This cap closes the filler of a drone's 7 litre chemical tank and is opened by hand in wet gloves at every refill. It screws onto an HDPE neck with an M68 × 3 outside thread, 22 mm tall above the tank with a flange on its lowest 1.5 mm and a 56 mm bore, and holds a 69.2 mm silicone gasket that closes from 2 to 1.75 mm; a two-way vent valve snaps into a 4 mm hole in a 3.4 mm panel, and its 12 mm brim must cover separate holes through which air escapes. Pressure stays under 0.05 bar, and 250 are needed a year.

I turn it from HDPE bar, the neck's own material, which stands the chemicals. 250 a year doesn't call for a mould.

The top is 3.4 mm thick to suit the valve. Around its 4 mm hole, two 1.5 mm holes sit 4 mm from the centre, under the brim, so air gets out but splashes don't get in.

The cap is 25 mm high. With the gasket squeezed, the skirt ends 0.65 mm above the neck's flange, so it can't bottom before it seals. Some five turns of thread engage. Above the thread, a 3 mm relief of 68.6 mm diameter grips the 69.2 mm gasket, which stays in the cap when it comes off.

At 77 mm across, the skirt keeps 4.5 mm outside the thread. That leaves room for 36 flutes, 0.7 mm deep, for wet gloves. They stop 7 mm short of the open end, which stays a full ring.

The model, in CadQuery:

```python
"""Filler cap, drawn upside down: its outer face lies on z = 0 and the skirt points up."""

import cadquery as cq

LEAD_IN = 0.5
FILLER_M = 68
FILLER_CAP_D, FILLER_CAP_H, FILLER_CAP_T = 77, 25, 3.4
VENT_D = 4
RELIEF_D = 1.5
RELIEF_HOLES = [(-4, 0), (4, 0)]
CAP_EDGE, CAP_RELIEF, CAP_UNDERCUT = 1.5, 3, 0.3  # the thread's relief holds the gasket
FLUTE_D = 4
FLUTE_DEPTH = 0.7
FLUTE_LAND = 7
FILLER_FLUTES = 36

d = FILLER_CAP_D
height = FILLER_CAP_H
top = FILLER_CAP_T
thread = FILLER_M
hole = VENT_D
flute_count = FILLER_FLUTES
relief_holes = RELIEF_HOLES

r, relief = thread / 2, thread / 2 + CAP_UNDERCUT
cap = (
    cq.Workplane("XZ")
    .polyline([
        (hole / 2, 0), (d / 2 - CAP_EDGE, 0), (d / 2, CAP_EDGE), (d / 2, height - LEAD_IN), (d / 2 - LEAD_IN, height), (r, height),
        (r, top + CAP_RELIEF), (relief, top + CAP_RELIEF), (relief, top), (hole / 2, top),
    ])
    .close()
    .revolve(360, (0, 0, 0), (0, 1, 0))
)
flutes = (
    cq.Workplane("XY")
    .polarArray((d + FLUTE_D) / 2 - FLUTE_DEPTH, 0, 360, flute_count)
    .circle(FLUTE_D / 2)
    .extrude(height - FLUTE_LAND)
)
reliefs = cq.Workplane("XY").pushPoints(relief_holes).circle(RELIEF_D / 2).extrude(top)

result = cap.cut(flutes).cut(reliefs)
```
